The two front wheels of our delivery robot steer together through one link, and I'd like you to draw its middle piece.

With the wheels straight, the pins of the two steering arms stand 269.3 mm apart. A bought ball-joint end sits on each pin. It has an M8 internal thread, 16 mm deep, and measures 36 mm from the ball's centre to the end of its shank. A 4 mm thick M8 nut locks it.

A kerb blow can load the link with 850 N, in push or pull, before the steering drive slips. The fitter must be able to set the wheels parallel. The link hangs low behind the front axle, in spray and grit. One per robot, 40 a year.

Push decides the size, since a thin link buckles before it tears. An 8 mm rod takes the M8 thread directly, with no turning down. Even if its whole length had only the thread's 6.5 mm core, it would buckle at about 2.2 kN over 269 mm, against 850 N.

I cut 304 stainless bright rod to 223 mm, chamfer both ends by 0.6 mm and thread them M8. It needs no coating, which the nuts would scrape off.

The length leaves 23 mm from each ball's centre to the rod's end, so 13 mm of thread sits in each joint. That is more than one and a half diameters, and 3 mm of the joint's thread stays free for adjustment. To set the wheels, the fitter takes one joint off its pin and turns it. Half a turn moves it 0.6 mm.

The part in build123d (millimetres):

```python
"""Tie rod."""

import math
from build123d import *

SIDES = (-1, 1)  # left, right
LUG = 6
WHEELBASE = 720
KINGPIN_X = 160
ARM_L = 82
ARM_ANGLE = 18
ARM_Z = 128
ARM_DX, ARM_DY = ARM_L * math.sin(math.radians(ARM_ANGLE)), ARM_L * math.cos(math.radians(ARM_ANGLE))
BALL_W = 12
ROD_SPACER = 4
ROD_D = 8
ROD_INSET = 23
DRAG_Z, TIE_Z = (ARM_Z + s * (LUG / 2 + ROD_SPACER + BALL_W / 2) for s in (1, -1))
CRANK_L = 70
CRANK_PIN = Vector(0, WHEELBASE - CRANK_L, DRAG_Z)
DRAG_PIN = Vector(ARM_DX - KINGPIN_X, WHEELBASE - ARM_DY, DRAG_Z)
TIE_PINS = [Vector(s * (KINGPIN_X - ARM_DX), WHEELBASE - ARM_DY, TIE_Z) for s in SIDES]
DRAG_L, TIE_L = (round((b - a).length - 2 * ROD_INSET) for a, b in ((CRANK_PIN, DRAG_PIN), TIE_PINS))


def outline(points, plane=Plane.XY):
    """A face with these corners."""
    return plane * Face(Wire.make_polygon([Vector(*p) for p in points]))


def half_section(points):
    """The (radius, z) section of a turned piece."""
    return outline(points, Plane.XZ)


def stepped(start, *steps, bore=0):
    """The section of a shaft. Each step is (diameter, z at its end, chamfer at its start, chamfer at its end)."""
    points, z = [(bore / 2, start)], start
    for d, end, first, last in steps:
        points += [(d / 2 - first, z), (d / 2, z + first), (d / 2, end - last), (d / 2 - last, end)]
        z = end
    return half_section(list(dict.fromkeys([*points, (bore / 2, z)])))


length = TIE_L

with BuildPart() as rod:
    revolve(stepped(0, (ROD_D, length, 0.6, 0.6)), Axis.Z)  # M8 at both ends

result = rod.part
```
